A quarter-turn gas valve has a floating ball between two identical rings, which seal it on either side. Design the ring.

- Measured from the ball's centre along the pipe, the housing's shoulder is at 9.5 mm; its bore is 19 mm.
- The ball is 18 mm across, with a 9 mm passage that must stay unobstructed when open.
- Screwing the housing shut brings the two shoulders 0.3 mm closer together than the rings' free fit.
- The ring must stay in place while the ball is put in. Both rings go into the bore from the same end, one before the ball and one after it.
- Gas: nitrogen, argon, helium or dry air, from vacuum to 10 bar, and 35 bar in a fault. No grease is allowed.
- The ball turns by hand, so friction must be low.
- 2,000 rings a year.

Low friction without grease points to PTFE, which these gases don't attack. Turning from rod suits 2,000 a year and gives a clean sealing face.

The face is a hollow sphere of 9 mm radius, like the ball. It runs from the 9 mm bore out to a radius of 6.4 mm, a band of 66 mm² seen along the pipe. At 35 bar the gas pushes the shut ball with at most 3.5 MPa x 130 mm² = 455 N, so the band bears 6.9 MPa.

From its front, 6.3 mm from the ball's centre, to its back at 9.5 mm, the ring is 3.2 mm thick. The 0.3 mm draw squeezes each of the two rings by 0.15 mm, which seals the ball before any pressure helps.

The outside is 19.06 mm, a light press in the 19 mm bore that holds the ring during assembly. A 0.3 mm chamfer at the back leads in the first ring. The second goes in face first, and the bore could shave a square front edge, which would be 0.03 mm a side larger. The outer edge of the front therefore has a 0.3 mm chamfer too.

CAD program (build123d, mm):

```python
"""Ball seat."""

import math
from build123d import *


class BALL:
    """Sizes of the ball, and of the room for its seats."""
    d, bore, edge = 18, 9, 0.4
    slot, slot_floor = 3, 6.3
    cavity, seat_face, seat_back = 19, 6.3, 9.5


PRESS = 0.02  # interference of a press fit
LEAD_IN = 0.3  # on what is pressed in


def polar(r, angle, centre=(0, 0)):
    return (centre[0] + r * math.cos(math.radians(angle)), centre[1] + r * math.sin(math.radians(angle)))


def outline(plane, *points):
    """A closed outline. (u, v, r) rounds that corner; (u, v, um, vm) is reached by an arc through (um, vm)."""
    with BuildSketch(plane) as sketch:
        with BuildLine():
            for a, b in zip(points, points[1:] + points[:1]):
                if len(b) == 4:
                    ThreePointArc(a[:2], b[2:], b[:2])
                elif math.dist(a[:2], b[:2]) > 1e-6:
                    Line(a[:2], b[:2])
        make_face()
        for u, v, r in (p for p in points if len(p) == 3):
            fillet(sketch.vertices().sort_by_distance((u, v, 0))[0], r)
    return sketch.sketch


def section(*points):
    """The half section of a piece that is turned about Z, as (radius, z)."""
    return outline(Plane.XZ, *points)


def steps(*rows):
    """Section points of diameters in a row, each given as (diameter, from, to)."""
    return [(d / 2, z) for d, *ends in rows for z in ends]


r = BALL.d / 2
inner, outer = math.degrees(math.acos(BALL.bore / BALL.d)), math.degrees(math.asin(BALL.seat_face / r))
with BuildPart() as part:
    revolve(section((BALL.cavity / 2 - LEAD_IN, BALL.seat_face),  # the second ring goes in face first
                    *steps((BALL.cavity + 3 * PRESS, BALL.seat_face + LEAD_IN, BALL.seat_back - LEAD_IN)),
                    (BALL.cavity / 2 - LEAD_IN, BALL.seat_back), (BALL.bore / 2, BALL.seat_back), polar(r, inner),
                    (*polar(r, outer), *polar(r, (inner + outer) / 2))), Axis.Z)

result = part.part
```
